A robot's base axis is driven through a hollow reducer. This gear takes the motor's torque to the reducer's input sleeve. The datum is the sleeve's end face, on the sleeve's axis.

- Sleeve: a 68 mm pilot rises 4 mm above the datum. Six M6 threads lie on an 82 mm circle. A fixed 60 mm pipe runs through the middle.
- Motor pinion: module 2, 36 teeth, 20° pressure angle, 140 mm from the axis. Its teeth reach from 1 mm below the datum to 19 mm above.
- Room above the datum: 216 mm across up to 23 mm, then 214 mm across up to 26 mm, screw heads included.
- Peak torque 73 N m, the reducer's losses included, speed up to 1,365 rpm, both directions.
- Runs in grease, with little backlash.
- 1,500 a year.

The 140 mm centre distance and the 36-tooth pinion leave 2 × 140 / 2 − 36 = 104 teeth. The tip diameter is 212 mm, which clears the room by 2 mm all round.

I make it from 16MnCr5: turned, drilled, hobbed, case-hardened, then ground on seats and flanks. The peak tooth force is only 73 / 0.104 = 700 N, so hardness is there for wear and grinding for accurate flanks. The teeth are ground 0.06 mm thin for backlash.

The gear is a plain disc 18 mm thick, inside the pinion's 20 mm face, so small axial errors don't shorten the contact. Its 68 mm bore centres on the pilot. Six 6.6 mm holes take M6 screws, whose heads end 24 mm above the datum.

Friction under the screws has to carry 73 / 0.041 = 1.8 kN in all, so no key is needed. The solid web keeps machining simple but leaves about 4.3 kg turning.

The part in CadQuery (millimetres):

```python
"""J1 centre gear."""

import math
import cadquery as cq


def polar(radius, angle):
    return radius * math.cos(math.radians(angle)), radius * math.sin(math.radians(angle))


LEAD_IN = 0.5
BACKLASH = 0.06
CLEAR = {3: 3.4, 4: 4.5, 5: 5.5, 6: 6.6, 8: 9, 10: 11, 12: 13.5, 16: 18}
J1_REDUCER_BORE = 62
PILOT_WALL = 6
J1_HUB_HOLES = 6
J1_HUB_PCD = 82

module = 2
count = 104
width = 18
tip = module * (count + 2)
root = tip - 4.5 * module


def tooth_outline():
    """20 degree involute, with a tooth centred on +x."""
    pitch_r, alpha = module * count / 2, math.radians(20)
    base = pitch_r * math.cos(alpha)
    half = (math.pi / 2 - BACKLASH / module) / count + math.tan(alpha) - alpha
    radii = [(root + (tip - root) * share) / 2 for share in (0, 0.15, 0.4, 0.7, 1)]
    flank = [(r, math.degrees(half - math.tan(math.acos(base / r)) + math.acos(base / r))) for r in radii]
    step = 360 / count
    outline = cq.Workplane("XY")
    for k in range(count):
        rise, fall = ([polar(r, k * step + side * a) for r, a in flank] for side in (-1, 1))
        outline = outline.lineTo(*rise[0]) if k else outline.moveTo(*rise[0])
        outline = (
            outline.spline(rise[1:], includeCurrent=True)
            .lineTo(*fall[-1])
            .spline(fall[-2::-1], includeCurrent=True)
        )
    return outline.close()


gear = tooth_outline().extrude(width)

# pilot bore, with a lead-in at each end
gear = (
    gear.faces(">Z")
    .workplane(origin=(0, 0, 0))
    .hole(J1_REDUCER_BORE + PILOT_WALL)
    .edges("%CIRCLE")
    .chamfer(LEAD_IN)
)

# hub screw holes
result = (
    gear.faces(">Z")
    .workplane(origin=(0, 0, 0))
    .polarArray(J1_HUB_PCD / 2, 0, 360, J1_HUB_HOLES)
    .hole(CLEAR[6])
)
```
